A small brushed motor needs a pinion on its 1.0 mm shaft, to drive the first wheel of a gear train. Measured from the motor's face, the shaft ends at 3.1 mm and has a knurl 1.08 mm over its crests from 1.7 to 2.8 mm; the wheel has 50 teeth of module 0.3 at 20°, shifted inward by 0.35 module, lies between 1.9 and 2.9 mm, and turns 8.85 mm from the shaft. The room round the pinion is 4.7 mm across and 3.5 mm high from the motor's face, and the motor's nose fills the lowest 1.5 mm of it; the speed is 15,000 rpm, the stall torque is 5.8 mN m, and 50,000 are needed a year.

The centre distance settles the tooth count: 2 x 8.85 / 0.3 is 59, less 50 leaves 9. So few teeth would be badly undercut, so they are shifted outward by 0.35 module, which matches the wheel. The tips come to 3.51 mm, inside the 4.7 mm room.

The tooth load is only 5.8 mN m / 1.35 mm = 4.3 N, so free-cutting steel is enough. It is turned, drilled and hobbed from bar. The plain 1.0 mm bore grips the shaft's knurl, and 0.58 mm of metal is left between bore and tooth roots.

A face of 1.4 mm, flush with the shaft's end, overlaps the wheel by 0.2 mm on each side and clears the motor's nose by 0.2 mm. The end that goes on first has a 0.15 mm chamfer in its bore to find the shaft.

The part in CadQuery (millimetres):

```python
"""Motor pinion. The chamfered end, at z = 0, goes onto the shaft first and comes to lie 1.7 mm from the motor's face."""

import math
import cadquery as cq

# motor to the first wheel
MODULE = 0.3
PINION = 9
SHIFT = 0.35
PRESSURE_ANGLE = 20
BREAK = 0.1
MOUTH = 0.15
FACE_M = 1.4
SHAFT_D = 1


def tip_diameter(module, teeth, shift):
    return module * (teeth + 2 + 2 * shift)


def tooth_gap(module, teeth, shift, tip):
    """The outline of a gap between involute teeth, cut a little past the tip circle; the gap points along +x."""
    pressure = math.radians(PRESSURE_ANGLE)
    base, root, out = module * teeth / 2 * math.cos(pressure), module * (teeth / 2 - 1.25 + shift), tip / 2 + 0.05 * module
    thick = module * (math.pi / 2 + 2 * shift * math.tan(pressure))

    def flank(radius, side):
        roll = math.acos(min(base / radius, 1))
        half = math.pi / teeth - thick / (module * teeth) - (math.tan(pressure) - pressure) + (math.tan(roll) - roll)
        return radius * math.cos(half), side * radius * math.sin(half)

    foot = root + module / 5  # below it the root is round
    radii = [base + (out - base) * share for share in (0, 0.08, 0.25, 0.55, 1)]
    return (
        cq.Workplane("XY")
        .moveTo(*flank(foot, -1))
        .lineTo(*flank(base, -1))
        .spline([flank(radius, -1) for radius in radii[1:]], includeCurrent=True)
        .threePointArc((out, 0), flank(out, 1))
        .spline([flank(radius, 1) for radius in radii[-2::-1]], includeCurrent=True)
        .lineTo(*flank(foot, 1))
        .threePointArc((root, 0), flank(foot, -1))
        .close()
    )


pinion_d = tip_diameter(MODULE, PINION, SHIFT)

gear = (
    cq.Workplane("XY")
    .circle(pinion_d / 2)
    .extrude(FACE_M)
    .faces("<Z")
    .edges()
    .chamfer(BREAK)
    .faces(">Z")
    .workplane()
    .hole(SHAFT_D)
    .faces("<Z")
    .edges(cq.selectors.RadiusNthSelector(0))
    .chamfer(MOUTH)
)

gap = tooth_gap(MODULE, PINION, SHIFT, pinion_d).extrude(FACE_M)
for i in range(PINION):
    gear = gear.cut(gap.rotate((0, 0, 0), (0, 0, 1), (i + 0.5) * 360 / PINION))

result = gear
```
